- Parts fresh cooling air, ahead of it, from a fan's warm exhaust behind it, inside a robot's body.
- Stands on a 1.5 mm steel sheet. An equipment shelf comes down over it later, and its underside ends up 91.5 mm above that sheet.
- The shelf must lift off again for service, and the joint to it must stay airtight.
- Side walls: inner faces 569 mm apart.
- A loudspeaker's foot starts 22 mm ahead of the partition's plane. The sheet below ends 20.6 mm behind that plane at the nearest.
- Sealing tape to hand: foam, 10 mm wide and 6 mm thick, to be squeezed by a third.
- Load: the pressure of one 60 mm fan. Air up to 40 °C at the inlet.
- 200 a year.

The fan's pressure is slight, so stiffness for handling and a good seal decide the shape. I bend 1.5 mm DC01 into a Z.

The lower flange points back, 16 mm wide, and is spot welded to the sheet; it ends 4.6 mm before the sheet does. The upper flange points forward, also 16 mm, and stays 6 mm short of the loudspeaker. Its flat part is 14 mm wide, enough for the 10 mm tape.

The height is set by the foam. The piece is 87.5 mm high overall, which leaves 4 mm under the shelf, so 6 mm tape is squeezed by a third and the shelf still lifts off freely. The length of 568.6 mm leaves 0.2 mm at each side wall.

The part in CadQuery (millimetres):

```python
"""Bulkhead. Stands on the steel sheet below it and parts the fresh air ahead of it from the fan's exhaust behind it"""

import cadquery as cq

WIDTH = 572
SIDE = WIDTH / 2
SKIN, SKIN_R = 1.5, 2  # cover sheet and its inner bend radius
CEILING_Z = 200
BAND_Z = 297
SHELF_T = 4
SHELF_Z = BAND_Z - SHELF_T
BULKHEAD_FLANGE = 16
BULKHEAD_GAP = 4

high = SHELF_Z - BULKHEAD_GAP - CEILING_Z - 2 * SKIN
outer_r = SKIN_R + SKIN

wall = (
    cq.Workplane("XZ")
    .moveTo(-BULKHEAD_FLANGE, 0)
    .lineTo(-outer_r, 0)
    .tangentArcPoint((outer_r, outer_r))
    .lineTo(0, high - SKIN_R)
    .tangentArcPoint((SKIN_R, SKIN_R))
    .lineTo(BULKHEAD_FLANGE, high)
    .lineTo(BULKHEAD_FLANGE, high + SKIN)
    .lineTo(SKIN_R, high + SKIN)
    .tangentArcPoint((-outer_r, -outer_r))
    .lineTo(-SKIN, outer_r)
    .tangentArcPoint((-SKIN_R, -SKIN_R))
    .lineTo(-BULKHEAD_FLANGE, SKIN)
    .close()
    .extrude(SIDE - SKIN - 0.2, both=True)
)

result = wall
```
